We need a part that holds the battery between two frame rails, 380 mm apart inside, and ties them together. Measure from the ground and from the battery's middle.

The battery is 108 mm long, 270 wide and 143 high, and weighs 5.8 kg. It stands on a 3 mm pad with its top at 256 mm, and wants 3 mm of play at front and rear. Separate stops hold it sideways.

Ahead of it, a floor plate rests at 154 mm, held by two M6 rods 68 mm ahead of the middle and 155 mm either side of the centreline. Behind it, two drive plates stand at 180 mm. Their M6 screws are 73 mm behind the middle, at 46 and 64 mm either side, with 4 mm pins at 55 mm. Each drive pulls fore and aft with about 1 kN, shared with a rear foot. Rain must drain. 200 a year.

One folded sheet can do three jobs: cradle the battery, carry its neighbours at two heights, and brace the rails. I fold 2 mm S235 to a stepped hat section, 380 mm long, and weld its ends to the rails. The walls make it far stiffer than a flat strip.

The walls are 114 mm apart inside, which gives the battery its 3 mm at each end. The tray's floor lies at 110 mm, so that pad and battery end at 256. The front wall rises to a lip at 154 mm for the floor plate, and the rear wall to a shelf at 180 mm for the drives.

Three windows of 70 x 70 mm let rain out. The shelf has 8.7 mm holes for M6 clinch nuts, because 2 mm is too thin for a thread. Its pin holes are drilled in the welded frame, so that welding cannot shift the drives.

CAD program (CadQuery, mm):

```python
"""Battery tray. z = 0 is the ground, +x points to the rear, and the battery's middle lies at x = 341, y = 0."""

import cadquery as cq

LEFT, RIGHT = -1, 1
SIDES = (LEFT, RIGHT)
RAIL_Y = 190
FLOOR_Z = 154
ROD_X = (148, 273)
ROD_Y = 155
BATTERY_X, BATTERY, BATTERY_TOP = 341, (108, 270, 143), 256
TRAY_T, TRAY_FRONT, TRAY_REAR, TRAY_SHELF_Z, PAD_T = 2, 260, 426, 180, 3
TRAY_Z = BATTERY_TOP - BATTERY[2] - PAD_T - TRAY_T
BATTERY_PLAY = 3
TRAY_WALL_X = [BATTERY_X + way * (BATTERY[0] / 2 + BATTERY_PLAY + TRAY_T / 2) for way in (-1, 1)]
FOOT_HOLE_X = (414, 799)
FOOT_HOLE_Y = (46, 64)
FOOT_PIN_Y, FOOT_PIN = sum(FOOT_HOLE_Y) / 2, (2.4, 4, 10)  # bore, diameter, length
CLINCH = {5: (6.4, 8.7, 2), 6: (8.7, 11, 4)}  # shank, body, height


t, (front, rear) = TRAY_T, TRAY_WALL_X

# corners of the folded sheet, (x, z)
upper = [
    (front + t / 2, FLOOR_Z),
    (front + t / 2, TRAY_Z + t),
    (rear - t / 2, TRAY_Z + t),
    (rear - t / 2, TRAY_SHELF_Z),
]
lower = [
    (rear + t / 2, TRAY_SHELF_Z - t),
    (rear + t / 2, TRAY_Z),
    (front - t / 2, TRAY_Z),
    (front - t / 2, FLOOR_Z - t),
]
tray = (
    cq.Workplane("XZ")
    .polyline([
        (TRAY_FRONT, FLOOR_Z), *upper, (TRAY_REAR, TRAY_SHELF_Z),
        (TRAY_REAR, TRAY_SHELF_Z - t), *lower, (TRAY_FRONT, FLOOR_Z - t),
    ])
    .close()
    .extrude(RAIL_Y, both=True)
)

# bends: inner radius t, outer radius 2 t
bend_radii = (2 * t, t, t, 2 * t, t, 2 * t, 2 * t, t)
for (x, z), r in zip(upper + lower, bend_radii):
    tray = tray.edges(cq.selectors.NearestToPointSelector((x, 0, z))).fillet(r)

windows = (  # rain runs out
    cq.Workplane("XY", origin=(BATTERY_X, 0, TRAY_Z))
    .rarray(1, 88, 1, 3)
    .rect(70, 70)
    .extrude(BATTERY[2])
    .edges("|Z")
    .fillet(10)
)
holes = (
    cq.Workplane("XY", origin=(0, 0, TRAY_Z))
    .pushPoints([(ROD_X[1], side * ROD_Y) for side in SIDES])
    .circle(3.3)
    .extrude(BATTERY[2])
    .pushPoints([(FOOT_HOLE_X[0], side * y) for side in SIDES for y in FOOT_HOLE_Y])
    .circle(CLINCH[6][0] / 2)
    .extrude(BATTERY[2])
    .pushPoints([(FOOT_HOLE_X[0], side * FOOT_PIN_Y) for side in SIDES])
    .circle(FOOT_PIN[1] / 2)
    .extrude(BATTERY[2])
)

result = tray.cut(windows).cut(holes)
```
